Inside a lubricant divider, a free piston meters 0.10 cm³ a stroke and steers the flow to the next one. It slides in a honed 5 mm steel bore between flat stops 42 mm apart, driven by lubricant at 15 to 300 bar on either end. Measured from mid-bore, 2 mm ports lie at 0 (supply), ±5.5 (control) and ±10.5 mm (dose), and the bore opens into wider chambers at ±16 mm. At either end of travel, supply must reach the control port on the trailing side, while on the leading side control and dose ports join; supply must never meet a dose port. The bore is not replaced, and 12,000 pistons are needed a year.

A dose of 100 mm³ over 19.6 mm² of bore takes a 5.1 mm stroke, so the piston is 36.9 mm long. The ports would cut a soft ring that crossed them, so the fit alone must seal. The piston is turned from bearing steel, hardened, and ground to 0.005 mm less than its own bore.

The middle land is 5.3 mm long and uncovers supply by 0.9 mm at each end of travel. Two waists, each 5.7 mm long and 1 mm deep, join the ports. Supply and dose ports are 8.5 mm apart edge to edge, so a waist falls 2.8 mm short of bridging them. The waist ends have 1 mm radii in the root and meet the lands at square edges, which sets the timing.

Each end tapers to a 3 mm face. Lubricant gets behind it at once and acts on 64% of the bore area, 19 N at 15 bar. A 15° lead-in helps the piston into its bore.

The part in build123d (millimetres):

```python
"""Piston 10. Three lands, two waists, and a stub and a lead-in at each end."""

from math import radians, tan
from build123d import *

WIDTH = 60
BORES = {10: 5, 20: 7}
STROKE, PLAY = 5.1, 0.005  # 0.10 and 0.20 cm3 a stroke; each piston is matched to its honed bore
MID_LAND, WAIST_L, WAIST_DEPTH = 5.3, 5.7, 1  # supply reaches the next piston in the last 0.9 of the stroke
STUB_L, LEAD_L, LEAD_ANGLE = 0.5, 0.6, 15  # each end of the piston
PLUG_HEAD_H = 2.5
PLUG_L = 6.5
PISTON_L = WIDTH - 2 * (PLUG_HEAD_H + PLUG_L) - STROKE
size = 10

r, half = (BORES[size] - PLAY) / 2, PISTON_L / 2
with BuildPart() as part:
    with BuildSketch(Plane.XZ):
        Polygon((0, 0), (r, 0), (r, half - STUB_L - LEAD_L), (r - LEAD_L * tan(radians(LEAD_ANGLE)), half - STUB_L),
                (r - WAIST_DEPTH, half), (0, half), align=None)
        with Locations((r, (MID_LAND + WAIST_L) / 2)):
            SlotOverall(WAIST_L, 2 * WAIST_DEPTH, rotation=90, mode=Mode.SUBTRACT)
    revolve(axis=Axis.Z)
    mirror(about=Plane.XY)

result = part.part
```
